Air crosses a plug-in card from side to side, and most of it would slip past the finned heat sink on the main chip. We need a barrier across the card that makes it go through the fins but leaves a free lane behind the front ports.

Sizes are from the card's face and the board's top:

- The heat sink stands from 99.15 to 280.85 mm behind the face; its fins' tops are at 27 mm. The fins run with the air.
- Where the barrier stands, ports reach back 48 mm. Keep at least 10 mm free behind them.
- The board ends at 345 mm.
- The next card's steel tray slides past at 31.6 mm.
- Fan pressure: 200 Pa at most.
- Air up to 60 °C; flame-retardant; must not short the board.
- Two cards in each switch need one: 4,000 a year.

The load is tiny: 200 Pa on a strip of 283 × 31 mm is under 2 N. So this can be stiff, flame-retardant foam, 4 mm thick, cut on a steel-rule die and stuck to the board and the fins. Foam doesn't conduct, and it does no harm if the next tray brushes it. A folded sheet part would need insulating and fixing holes in the board.

The outline is a flat bridge on two legs. The legs stand on the board and close the space in front of and behind the heat sink; the gap between them is the heat sink's own 181.7 mm, so little air slips round the outer fins. The bridge lies on the fins and joins the legs into one piece. It is 4 mm high, as much as the foam is thick, and ends at 31 mm, 0.6 mm under the next tray.

The front leg starts 62 mm behind the face, which leaves a 14 mm lane behind the ports. The rear leg runs to the board's end.

The model, in OpenSCAD:

```openscad
// Long baffle. Stiff flame-retardant foam across the slot, which sends the air through the fins.

$fn = 96;

STANDOFF_H = 6;
TRAY_L = 345;
BOARD_T = 2.4;
BOARD_TOP = STANDOFF_H + BOARD_T;
CHIP_Y = 190;
CHIP_H = 3;
PAD_T = 0.5;
PAD_SQUEEZE = 0.1;
SINK_BASE = 4.6;
FIN_H = 19;
FIN_T = 1.7;
SINK_Z = BOARD_TOP + CHIP_H + PAD_T - PAD_SQUEEZE;
SWITCH_SINK = [100, 90];
BAFFLE_T = 4;
BAFFLE_FRONT = [62, 84];

// Corners (y, z): two legs that stand on the board, and a bridge over the switch chip's fins.
// y starts at the card's face, z at the underside of the card's tray, 8.4 mm below the board's top.
module baffle_outline(front) {
    half = SWITCH_SINK[1] + FIN_T / 2;
    fins = SINK_Z + SINK_BASE + FIN_H;
    polygon([
        [front, BOARD_TOP],
        [CHIP_Y - half, BOARD_TOP],
        [CHIP_Y - half, fins],
        [CHIP_Y + half, fins],
        [CHIP_Y + half, BOARD_TOP],
        [TRAY_L, BOARD_TOP],
        [TRAY_L, fins + BAFFLE_T],
        [front, fins + BAFFLE_T]
    ]);
}

rotate([90, 0, 90])
    linear_extrude(height = BAFFLE_T)
        baffle_outline(BAFFLE_FRONT[0]);
```
